Six identical uprights hold a mobile robot's load deck above its floor, so we need 1,200 a year. Each stands on a 4 mm steel floor plate, whose top is height 0, and ends under a 3 mm steel girder at height 248 mm. Both neighbours close its ends, and neither joint is ever undone.

The worst-placed upright carries 700 N downward. The front pair also anchor the suspension: two 4 mm steel lugs lie against opposite sides of the upright and hold between them a strut eye 24 mm wide, which pushes horizontally with up to 240 N at height 71. These lugs reach down to the floor plate, and a 2 mm steel bulkhead is welded across the front of both uprights. The rear four each carry a small steel cover tab at height 74 to 78, and the last two a steel cross tube centred at 227.5. Dry indoor use.

Strength hardly matters here. In a 25 x 25 x 1.5 mm square tube, 700 N on the 123 mm² of its weakest section is 6 MPa, and the strut's 240 N bends the upright with about 9 MPa. The neighbours choose the section. Lugs laid against a 25 mm tube stand 25 mm apart, which takes the 24 mm strut eye with half a millimetre on each side and needs no spacer. Flat faces also suit the tabs and the cross tube, where a round tube would need shaped ends.

The joints are permanent, so I weld them. S235 welds readily, and a 1.5 mm wall takes a fillet without burning through easily. The piece is simply sawn square to 248 mm.

Welding closes both ends, and the trapped air would blow through the last of the seam. A 4 mm hole through two opposite walls, 15 mm above the foot, lets it out. The front pair must be welded in with this hole running front to rear: the bulkhead then covers one mouth and the other stays open, while a quarter turn would put both under the lugs.

CAD program (FreeCAD, mm):

```python
"""Post."""

import FreeCAD as App
import Part
from FreeCAD import Vector

DECK_Z = 370
DECK_T = 5
CASTOR_H = 110
BASE_Z = CASTOR_H
BASE_T = 4
BASE_TOP = BASE_Z + BASE_T
TUBE, TUBE_WALL = 25, 1.5
TOP_Z = DECK_Z - DECK_T  # upper face of the girders
TOP_T = 3
POST_L = TOP_Z - TOP_T - BASE_TOP
POST_VENT_D, POST_VENT_Z = 4, 15


def rounded_bar(width, radius, length):
    bar = Part.makeBox(width, width, length, Vector(-width / 2, -width / 2, 0))
    upright = [e for e in bar.Edges if abs(e.Vertexes[0].Z - e.Vertexes[1].Z) > 1e-6]
    return bar.makeFillet(radius, upright)


def tube(length):
    outer = rounded_bar(TUBE, 2 * TUBE_WALL, length)
    inner = rounded_bar(TUBE - 2 * TUBE_WALL, TUBE_WALL, length)
    return outer.cut(inner)


# vents the welded tube
vent = Part.makeCylinder(POST_VENT_D / 2, 2 * TUBE, Vector(0, -TUBE, POST_VENT_Z), Vector(0, 1, 0))
post = tube(POST_L).cut(vent)

result = post
Part.show(result)
```
